- Holds the rear end of a small motor above a toy car's deck and keeps the motor from turning.
- Datum: deck top, straight below the motor's axis; x forward.
- Motor axis: 7.7 mm up. The end boss is 10 across and 2.2 long, with a flat 3.8 below the axis. The can is 20 wide and 15 high.
- Deck: 2 mm thick, with a slot 8.1 x 2.2 from x = -3.98 to 4.12, and a 2 x 6 screw from below at x = -6.93.
- A battery holder lies flat against the deck's underside from x = -3.9 forward.
- Leads pass behind the bracket; a wall stands 5 mm from the motor's end face, so keep within 3 mm.
- Stall torque 1.8 mN m. Sideways play of the motor shifts its gear, so allow 0.1 at most in each fit.
- One per car, 30,000 a year.

The boss gives both location and a flat, so one shaped hole can do the whole job. The bracket is 2 mm plywood, cut by laser, which forms a flatted hole as easily as a round one.

The hole is 10.1 mm across, with its flat 3.85 mm below the axis. At stall the flat's corner, about 3.2 mm out, takes 1.8 / 3.2 = 0.6 N, little for wood.

An 8 mm tab sets the bracket along the deck with 0.1 mm of play. It is 1.8 mm deep and ends inside the deck, clear of the battery holder; chamfered corners lead it in.

The screw cuts its thread in a 1.5 mm slit at the heel, beside the tab. The plate is 20 mm wide, like the can, and 15 mm high, with rounded top corners.

CAD program (FreeCAD, mm):

```python
"""Cap bracket, drawn lying flat: from the brief's datum x is forward, y is up and z leads away from the motor.

BRACKET_SCREW_X and BRACKET_TAB_X count from the rear axle, which lies MOTOR_X behind the motor's axis.
"""

import math
import FreeCAD as App
import Part
from FreeCAD import Vector

PLY = 2                     # basswood plywood
SNUG = 0.1                  # of the lugs, tabs and bosses that set the gears' centres
WHEEL_D = 32
AXLE_Z = WHEEL_D / 2
AXLE_DROP = 7               # axles below the deck
DECK = AXLE_Z + AXLE_DROP   # top of the chassis
LONG_SCREW = 6
PILOT = 1.5                 # slits and pilot holes, 0.75 d
TIP_ROOM = 0.6
TAB_H = PLY - 0.2           # tabs end under the face, so that the heads clamp the plate
TAB_LEAD_IN = 0.3
MODULE = 0.5
PINION_TEETH, GEAR_TEETH = 14, 50
CENTRES = MODULE * (PINION_TEETH + GEAR_TEETH) / 2 + 0.25
CAP_BOSS_D = 10
CAP_BOSS_FLAT = 3.8
MOTOR_RISE = 7.7            # its axis above the deck: the largest can, 15.4 over its flats, still hangs by its bosses
MOTOR_Z = DECK + MOTOR_RISE
MOTOR_X = math.sqrt(CENTRES**2 - (MOTOR_Z - AXLE_Z) ** 2)
BRACKET_W, BRACKET_H, BRACKET_R = 20, 15, 3.5
BRACKET_SCREW_X = 0         # at their heels, so that the heads lie behind the holder
BRACKET_TAB_X = 3
CAP_TAB = 8


def lower_slit(length):
    """The slit for a screw that comes up through the chassis."""
    return Part.makeBox(PILOT, length + TIP_ROOM, PLY, Vector(-PILOT / 2, -PLY, 0))


def bracket_blank(tab):
    """A motor bracket with its tab and screw slit, before the hole for the motor's boss."""
    plate = Part.makeBox(BRACKET_W, BRACKET_H, PLY, Vector(-BRACKET_W / 2, 0, 0))
    corners = [e for e in plate.Edges
               if abs(e.CenterOfMass.x) > BRACKET_W / 2 - 0.01 and e.CenterOfMass.y > BRACKET_H - 0.01]
    plate = plate.makeFillet(BRACKET_R, corners)

    x0 = BRACKET_TAB_X - MOTOR_X
    x1 = x0 + tab
    profile = Part.makePolygon([
        Vector(x0, 0, 0),
        Vector(x0, -TAB_H + TAB_LEAD_IN, 0),
        Vector(x0 + TAB_LEAD_IN, -TAB_H, 0),
        Vector(x1 - TAB_LEAD_IN, -TAB_H, 0),
        Vector(x1, -TAB_H + TAB_LEAD_IN, 0),
        Vector(x1, 0, 0),
        Vector(x0, 0, 0),
    ])
    blank = plate.fuse(Part.Face(profile).extrude(Vector(0, 0, PLY))).removeSplitter()
    return blank.cut(lower_slit(LONG_SCREW).translated(Vector(BRACKET_SCREW_X - MOTOR_X, 0, 0)))


def cap_boss(play=0):
    """The flatted boss of a 130 motor's end cap."""
    r = (CAP_BOSS_D + play) / 2
    flat = CAP_BOSS_FLAT + play / 2
    half = math.sqrt(r**2 - flat**2)
    left, right = Vector(-half, -flat, 0), Vector(half, -flat, 0)
    arc = Part.Arc(right, Vector(0, r, 0), left).toShape()
    wire = Part.Wire([arc, Part.LineSegment(left, right).toShape()])
    return Part.Face(wire).extrude(Vector(0, 0, PLY))


blank, boss = bracket_blank(CAP_TAB), cap_boss(SNUG)
bracket = blank.cut(boss.translated(Vector(0, MOTOR_RISE, 0)))   # the flat keeps the can from turning

result = bracket.removeSplitter()
Part.show(result)
```
